Under the belly of a tracked demolition robot is an opening through which the hydraulic rotary union is lowered for repair. This part closes it.

- Opening: 380 × 480 mm with 40 mm corner radii, in a flat 10 mm plate.
- Four M10 threads go through that plate, at the corners of a 415 × 515 mm rectangle centred on the opening.
- A mechanic lying under the machine takes it off and holds it up alone: at most 15 kg.
- Rain and wash water collect above it and must run out.
- It may scrape over rubble; a dent is acceptable, losing the part is not.
- 60 a year.

The weight limit settles the thickness. A plate of 450 × 550 mm overlaps the opening by 35 mm all round. In 6 mm steel it weighs 0.45 × 0.55 × 6 × 7.85 = 11.7 kg; in 10 mm it would weigh 19 kg and miss the limit.

Plain S235 is enough, since a dent is allowed. The part is laser-cut flat and painted, with no bends to catch on rubble.

Four 11 mm holes match the threads and lie 17.5 mm from the edges. An M10 × 16 bolt passes the lid and uses the full 10 mm of thread. The bolts are class 10.9 and set with thread locker: with only 6 mm of lid under their heads they would soon shake loose, and the lid would be lost. The corners are rounded to 20 mm.

A 25 mm hole in the middle lets the water out and is wide enough not to clog with the first grit.

The part in CadQuery (millimetres):

```python
"""Service lid."""

import cadquery as cq


def corners(wide, deep, centre=(0, 0)):
    return [(centre[0] + i * wide / 2, centre[1] + j * deep / 2) for i in (-1, 1) for j in (-1, 1)]


CLEAR = {3: 3.4, 4: 4.5, 5: 5.5, 6: 6.6, 8: 9, 10: 11, 12: 13.5, 16: 17.5}
WEEP_HOLE = 25  # lets out the rain and wash water that collects on the lid
SERVICE_LID = (450, 550)
SERVICE_LID_T = 6
SERVICE_SCREWS = corners(415, 515)

result = (
    cq.Workplane("XY")
    .rect(*SERVICE_LID)
    .extrude(SERVICE_LID_T)
    .edges("|Z")
    .fillet(20)
    .faces(">Z")
    .workplane(origin=(0, 0, SERVICE_LID_T))
    .pushPoints(SERVICE_SCREWS)
    .hole(CLEAR[10])
    .faces(">Z")
    .workplane(origin=(0, 0, SERVICE_LID_T))
    .hole(WEEP_HOLE)
)
```
